We need a strip to which the front and rear panels of a sealed loudspeaker box are fixed. It is glued along the inner face of the top or bottom board, filling the 381 mm between the side boards. A plywood panel, 12 or 15 mm thick, is drawn flat against it. The panel has 4.5 mm holes for 3.5 × 35 mm wood screws, 42 and 126 mm either side of the middle, on a line 11 mm from the board. The speaker's opening begins 45 mm from the board. Panel and speaker can load the strip with 120 N in a hard lift, and no air may pass the joint. Three go into each box, 9,000 a year.

Nobody sees this strip, so it is pine, sawn to a stock section and drilled. It is 381 mm long, to close the joint from side to side.

The section is 22 by 25 mm. With 22 measured off the board, the screw line at 11 mm runs down the middle and leaves 9.75 mm of wood on either side of the pilot hole. It also stays well clear of the speaker's opening. The 25 mm runs along the screws: a 35 mm screw goes 20 mm deep behind the 15 mm panel and 23 behind the 12 mm one, so its point never comes out.

Four 2.5 mm pilot holes at ±42 and ±126 mm keep the pine from splitting. They go right through, so either end can face the panel.

The glued face is 381 × 25 = 9,525 mm², and 120 N on it is only 0.013 MPa. The seal sets the length, and the strength follows.

The part in CadQuery (millimetres):

```python
"""Long cleat: x from its middle, y from the screw line, 11 mm off the board, z along the screws."""

import cadquery as cq

WIDTH = 419
BOARD = 18
PROUD = 1
WALL = BOARD + PROUD
INNER_W = WIDTH - 2 * WALL
CLEAT_W = 22
CLEAT_D = 25
PILOT = 2.5
LONG_PITCH = 84  # from each of the four pilot holes to the next
length = INNER_W

result = (
    cq.Workplane("XY")
    .box(length, CLEAT_W, CLEAT_D, centered=(True, True, False))
    .faces(">Z")
    .workplane(origin=(0, 0, CLEAT_D))
    .rarray(LONG_PITCH, 1, 4, 1)
    .hole(PILOT)
)
```
